Suction in the line can draw a syringe's plunger in by itself. In this pump a plate pinches the plunger's flange against the front of the pusher to prevent it, and pushes the plunger when the pump delivers. y is from the syringe's axis, z from the deck.

- Flanges are up to 34 mm across, their centres between z 18.7 (1 ml) and 36.4 (60 ml).
- An M5 thumbscrew at y 0, z 31.5 moves the plate over 4.5 mm.
- A 7.95 mm guide pin at y 0, z 19.5 is fixed in it and keeps it square. Nothing may stand out on the flange's side.
- Round bosses of 6 mm radius stand at y ±17.5, z 16, and the pusher's opening above them is 46 mm wide.
- The thrust is 156 N at any of those heights.
- Make 3,000 a year, to stand wiping with ethanol.

Everything it does happens in one plane, so a flat laser-cut plate is enough, in 2 mm HC340LA steel, zinc-plated.

Above the bosses it is 41 mm wide, to back the lower half of a 34 mm flange. Below z 22.3 it narrows to 20 mm and passes between them, down to z 11.5, so that the flange of a 1 ml syringe is backed too.

Two millimetres is too thin for an M5 thread under load, so a 7.1 mm hole takes a pressed-in threaded barrel. The pin goes through a 5 mm hole, countersunk to 7 mm on the flange's side, where it is riveted flush.

The worst load is the full thrust at the lowest height. The screw sits 12 mm above the pin, so the plate bends there with 156 x 12 = 1,870 N mm. Across the pin's countersunk hole, some 14 mm of width gives 14 x 2² / 6 = 9.3 mm³ and about 200 MPa. Plain DC01 may yield from 140 MPa, so a plate of it could bend for good at its normal thrust: the stress is some 40% too high. Hence HC340LA, which yields at 340 MPa or more, 1.7 times the stress. A blocked small syringe can load the plate further before the motor stalls, so this is to be tested.

The part in OpenSCAD (millimetres):

```openscad
// Siphon plate. Pinches the plunger's flange against the pusher's front: its screw takes the thrust, its guide pin the moment.
// Drawn lying flat: x here is the brief's y, and y here is its z. The pin stands on the face at z = 0, the flange lies on the one at z = 2.

$fn = 96;

ROD_Z = 16;
PLATE_T = 2;  // HC340LA, zinc-plated: DC01 could yield at the normal thrust
BUSH_D = 8;
KNOB_Z = 31.5;
PLATE_NUT = [7.1, 10];
PIN_Z = 19.5;
RIVET = [5, 7];

wing = ROD_Z + BUSH_D / 2 + 2.3;
foot = PIN_Z - 8;
corner_r = 1.5;
sink = (RIVET[1] - RIVET[0]) / 2;  // depth of the 90 degree countersink
eps = 0.01;

module outline() {
    difference() {
        // inner corners, then outer corners
        offset(r = -corner_r) offset(delta = corner_r)
            offset(r = corner_r) offset(delta = -corner_r)
                polygon([
                    [-10, foot], [10, foot], [10, wing], [20.5, wing], [20.5, 35],
                    [6, 38.5], [-6, 38.5], [-20.5, 35], [-20.5, wing], [-10, wing]
                ]);
        translate([0, KNOB_Z]) circle(d = PLATE_NUT[0]);
    }
}

module rivet_hole() {
    translate([0, 0, -eps]) cylinder(d = RIVET[0], h = PLATE_T + 2 * eps);
    translate([0, 0, PLATE_T - sink])
        cylinder(r1 = RIVET[0] / 2, r2 = RIVET[1] / 2 + eps, h = sink + eps);
}

module plate() {
    difference() {
        linear_extrude(PLATE_T) outline();
        translate([0, PIN_Z, 0]) rivet_hole();
    }
}

plate();
```
